Please design the conductor that joins two neighbouring 21700 cells in series in a battery pack, and also reports their voltage to the protection board.

Datum: midway between the two cell axes, in the plane of the cell ends. The axes lie 11.25 mm to either side. One cell shows its plus cap, 10 mm across, inside an insulating ring with an 11 mm hole; the other shows its flat minus end. The board lies along the cells: its upper face is 14.6 mm above the axes, it is 1.6 thick, and its edge is 0.5 mm inside the cell ends. The land for this joint is on the upper face at that edge, on the datum's centre line.

The link carries 1.2 A in walking and 14.8 A for moments; only measuring and balancing current goes to the board. The pack is worn and shaken. Six per pack, 300 a year.

The link must weld to steel cells and solder to a board. Nickel silver does both, and its resistance helps the spot weld. It is laser-cut from 0.3 mm sheet, which suits 300 a year without a stamping die.

The strip is 30.5 × 8 mm. It reaches 4 mm past each cell axis, so its end on the plus cap stays inside the ring's 11 mm hole. Over the 22.5 mm between axes its resistance is about 2.8 mΩ: 0.6 W at 14.8 A, and a few milliwatts in walking.

A tab rises from the middle and folds 90° over the board's edge. It carries only small currents, so it is 3 mm wide, and narrow enough to give a little when the pack is shaken. With an inside radius of 0.5 it clears the edge and lies flat on the upper face for 4.5 mm, ready to solder. The corners are rounded.

The part in CadQuery (millimetres):

```python
"""Cell link. Its outer face is z = 0 and z points toward the cells, whose ends lie at z = 0.3; y points up to the board."""

import cadquery as cq

BOARD_T = 1.6
CELL_PITCH = 22.5
CELL_Z = 15
HOLDER_TOP = 28
LINK_T = 0.3
LINK_R = 0.5
LINK_TAB = 4.5

LINK_FOLD = HOLDER_TOP + BOARD_T - LINK_R - CELL_Z
length, tab = CELL_PITCH + 8, 3  # length, width of the tab

strip = (
    cq.Workplane("XY")
    .box(length, 8, LINK_T, centered=(True, True, False))
    .edges("|Z and <Y").fillet(2)
    .edges("|Z and >Y").edges("<X or >X").fillet(1)
)

bend = LINK_R + LINK_T
folded_tab = (
    cq.Workplane("YZ")
    .moveTo(0, 0)
    .lineTo(LINK_FOLD, 0)
    .tangentArcPoint((bend, bend), relative=True)
    .lineTo(LINK_FOLD + bend, bend + LINK_TAB)
    .lineTo(LINK_FOLD + LINK_R, bend + LINK_TAB)
    .lineTo(LINK_FOLD + LINK_R, bend)
    .tangentArcPoint((-LINK_R, -LINK_R), relative=True)
    .lineTo(0, LINK_T)
    .close()
    .extrude(tab / 2, both=True)
    .edges("|Y and >Z").fillet(1)
)

result = (
    strip.union(folded_tab)
    .edges("|Z")
    .filter(lambda e: abs(abs(e.Center().x) - tab / 2) < 0.01 and abs(e.Center().y - 4) < 0.01)
    .fillet(0.5)
)
```
